A water bath drains through its floor, and the water must then turn sideways towards a hose. Design the piece that makes this turn; we build 2,000 baths a year.

All heights are from the wet face of the tank's floor. The floor is 0.8 mm stainless 304 with a round hole of 12.2 mm, and nothing may stand up above it. The hose's nipple is a stainless tube, 12 mm outside and 10 mm inside. It lies level, with its axis 23 mm down, and its end is 28 mm to the left of the hole's axis. The casing's floor is 39.5 mm down.

The joints must stay tight for the life of the bath. They see water up to 100 °C, with detergent at times, under a head of at most 218 mm, with the tank brimful. The valve further on has a bore of 5.2 mm, and this piece should not slow the flow noticeably.

With both ends welded there are no seals to age, so I bend one piece of stainless 304 tube, the same steel as the tank. The pressure is only 1,000 x 9.81 x 0.218 = 2.1 kPa and doesn't govern the wall.

The tube is 12 mm outside with a 1 mm wall, so it meets the nipple edge to edge, inside and out, and the butt weld leaves no step. Its 10 mm bore has (10 / 5.2)² = 3.7 times the valve's area.

The bend radius is 18 mm on the axis. Of the 23 mm drop this leaves 5 mm of straight tube, which stands square in the floor's hole and ends flush with the wet face. A 23 mm radius would leave no straight there to weld round. The other end has 10 mm of straight before the nipple. The tube's underside is 29 mm down, 10.5 mm clear of the casing.

It is tumbled, and passivated after welding.

The model, in FreeCAD:

```python
"""Drain elbow."""

import FreeCAD as App
import Part
from FreeCAD import Vector

RIM_Z = 255
TANK_DEPTH = 195
FLOOR_Z = RIM_Z - TANK_DEPTH
DRAIN_Z = 37
ELBOW_D = 12
ELBOW_WALL = 1
ELBOW_R = 18
ELBOW_TAIL = 10

drop = DRAIN_Z - FLOOR_Z


def rod(d):
    """A round rod along the elbow's path: down, round the bend, out along -Y."""
    bend_z = drop + ELBOW_R
    inlet = Part.makeCylinder(d / 2, -bend_z, Vector(0, 0, 0), Vector(0, 0, -1))
    disc = Part.Face(Part.Wire(Part.makeCircle(d / 2, Vector(0, 0, bend_z))))
    bend = disc.revolve(Vector(0, -ELBOW_R, bend_z), Vector(-1, 0, 0), 90)
    tail = Part.makeCylinder(d / 2, ELBOW_TAIL, Vector(0, -ELBOW_R, drop), Vector(0, -1, 0))
    return inlet.multiFuse([bend, tail]).removeSplitter()


result = rod(ELBOW_D).cut(rod(ELBOW_D - 2 * ELBOW_WALL))
Part.show(result)
```
